- Caps each end of a motor's stator teeth, so that wire can be wound over the sharp steel. 24 a motor, 144,000 a year.
- Datum: the stack's end face and the motor's axis; the tooth points along a radius.
- Tooth: 7.5 mm wide from radius 26 to 38.5; bore radius 23.8. A 2.5 x 1.5 slot lies at radius 41.8, long side across. A 3 x 1 dimple at radius 31 stands 0.25 proud, and so do two more at radius 42.4, 6 either side, long side across.
- Slot liners of 0.25 film, on both flanks, stand 2.8 out of the stack. They run on along the yoke at radius 38.5, and along the back of the tooth's shoe, which slopes at 45° inward from radius 26.
- Coil: 40 turns of 1.04 wire between radius 26.2 and 38.2, built up 2.4 at the inner end and 4.75 at the outer.
- At the rear end, two 1 mm pins, 8.5 long, at radius 39.5, 6 either side, pass through a 1.6 board whose underside is at 9.1.
- 400 V, 120 °C, winding tension.

Heat, voltage and 144,000 pieces a year lead to injection-moulded PPS with 40% glass. The saddle is 8.0 wide, level with the liners, and 3.8 high with 1 mm corners for the wire to bend over. Rebates 2.9 deep take the liners' ends, so no bare steel shows at the joint.

The inner wall is 7 high, above the coil's 6.2, and stays 0.85 clear of the bore. The outer wall has a middle post 9.1 high that carries the board about 0.5 above the coil. A 1.2 slot on each side of the post lets the wire in and out without taking room from the layers.

Lower wings hold the pins in 1.1 mm holes, 3.3 deep. The play is for epoxy, because a press fit could crack the glass-filled wall. A peg locates the cap in the stack, and a pocket underneath clears the dimple at radius 31. The other two lie 0.5 beside the foot and 0.8 behind the outer wall.

The model, in FreeCAD:

```python
"""Tooth insulator. An end cap; the thin walls in the slot are separate liners."""

import math

import FreeCAD as App
import Part
from FreeCAD import Vector

PLASTIC_DRAFT = 1
BOND = 0.05
TOOTH_W = 7.5
SHOE_R = 26
YOKE_R = 38.5
PEG_R, PEG_SLOT, PEG_L = 41.8, (2.5, 1.5), 2.5  # close under a notch in the stack's back and narrower than it, out of the yoke's flux
DIMPLES = ((31, 0, 0), (42.4, 6, 90), (42.4, -6, 90))
FILM_T = 0.25
LINER_OVER = 2.8
LINER_PLAY = 0.1
SADDLE_H, SADDLE_R, SADDLE_POCKET = 3.8, 1, (8, 3, 1.5)
INNER_WALL, OUTER_WALL = (1.5, 11.2, 7), (2.8, 18.8, 9.1)  # thickness, width, height
POST_W, WIRE_SLOT, WING_H = 5, 1.2, 6.6  # the outer wall: a post that carries the board, a slot on each side, and wings that carry the pins
FOOT_END, FOOT_H = 43, 1.5
TERMINAL = (39.5, 6)
TERMINAL_D = 1
TERMINAL_IN = 3.3
COIL_FROM = 26.2
COIL_TO = 38.2
TERMINALS = [(TERMINAL[0], way * TERMINAL[1]) for way in (-1, 1)]


def prism(points, along):
    """A solid from the outline through points, extruded along a vector."""
    return Part.Face(Part.makePolygon(points + points[:1])).extrude(along)


def rounded_wire(centres, radius, z):
    """Equal arcs around the centres, counterclockwise from -y, joined by straight lines."""
    turn = 360 / len(centres)
    arcs = [Part.makeCircle(radius, Vector(x, y, z), Vector(0, 0, 1), i * turn - 90, (i + 1) * turn - 90) for i, (x, y) in enumerate(centres)]
    edges = []
    for arc, following in zip(arcs, arcs[1:] + arcs[:1]):
        edges += [arc, Part.makeLine(arc.valueAt(arc.LastParameter), following.valueAt(following.FirstParameter))]
    return Part.Wire(edges)


def drafted(centres, radius, height):
    """A rounded solid on z = 0 that narrows upwards by the draft."""
    top_radius = radius - height * math.tan(math.radians(PLASTIC_DRAFT))
    return Part.makeLoft([rounded_wire(centres, radius, 0), rounded_wire(centres, top_radius, height)], True, True)


def drafted_rectangle(length, width, radius, height):
    x, y = length / 2 - radius, width / 2 - radius
    return drafted([(x, -y), (x, y), (-x, y), (-x, -y)], radius, height)


def drafted_slot(length, width, height):
    x = (length - width) / 2
    return drafted([(x, 0), (-x, 0)], width / 2, height)


def liner_rebates():
    """Both slots beside a tooth, as far as the liners stand out of the stack."""
    y, end = (TOOTH_W - LINER_PLAY) / 2, YOKE_R + LINER_PLAY
    return [prism([Vector(SHOE_R - 4, way * (y + 4), 0), Vector(SHOE_R, way * y, 0), Vector(end, way * y, 0), Vector(end, way * (y + 8), 0)], Vector(0, 0, LINER_OVER + LINER_PLAY)) for way in (1, -1)]


inner, outer, width = COIL_FROM - BOND, COIL_TO + BOND, TOOTH_W + 2 * FILM_T
wing, top = POST_W / 2 + WIRE_SLOT, OUTER_WALL[2]

section = [(-width / 2, 0), (width / 2, 0), (width / 2 - 0.05, SADDLE_H), (0.05 - width / 2, SADDLE_H)]
saddle = prism([Vector(inner - 0.5, y, z) for y, z in section], Vector(outer - inner + 1, 0, 0))
saddle = saddle.makeFillet(SADDLE_R, [e for e in saddle.Edges if e.BoundBox.XLength > 1 and e.CenterOfMass.z > SADDLE_H / 2])
solids, cuts = [], []
for x, (thick, wide, high) in ((inner - INNER_WALL[0] / 2, INNER_WALL), (outer + OUTER_WALL[0] / 2, OUTER_WALL)):
    solids.append(drafted_rectangle(thick, wide, 0.5, high).translated(Vector(x, 0, 0)))

# the wire comes in and goes out through the slots, so that its start takes no room from the layers
for way in (1, -1):
    step = [(POST_W / 2 - 0.1, top), (POST_W / 2, SADDLE_H), (wing, SADDLE_H), (wing + 0.05, WING_H), (OUTER_WALL[1], WING_H), (OUTER_WALL[1], top)]
    cuts.append(prism([Vector(outer, way * y, z) for y, z in step], Vector(OUTER_WALL[0], 0, 0)))
for x, y in TERMINALS:
    cuts.append(Part.makeCylinder(TERMINAL_D / 2 + BOND, TERMINAL_IN, Vector(x, y, WING_H - TERMINAL_IN)))

foot = drafted_rectangle(FOOT_END - outer - 1, width, 1, FOOT_H)
solids.append(foot.translated(Vector((outer + 1 + FOOT_END) / 2, 0, 0)))

# the peg lies across the tooth and points down, into the stack
peg = drafted_slot(PEG_SLOT[0] - 0.1, PEG_SLOT[1] - 0.1, PEG_L)
peg.Placement = App.Placement(Vector(PEG_R, 0, 0), App.Rotation(Vector(1, 0, 0), 180) * App.Rotation(Vector(0, 0, 1), 90))
solids.append(peg)

# clears the last sheet's dimple
cuts.append(drafted_slot(*SADDLE_POCKET).translated(Vector(*DIMPLES[0][:2], 0)))
cuts += liner_rebates()

insulator = saddle.multiFuse(solids).removeSplitter().cut(cuts).removeSplitter()

result = insulator
Part.show(result)
```
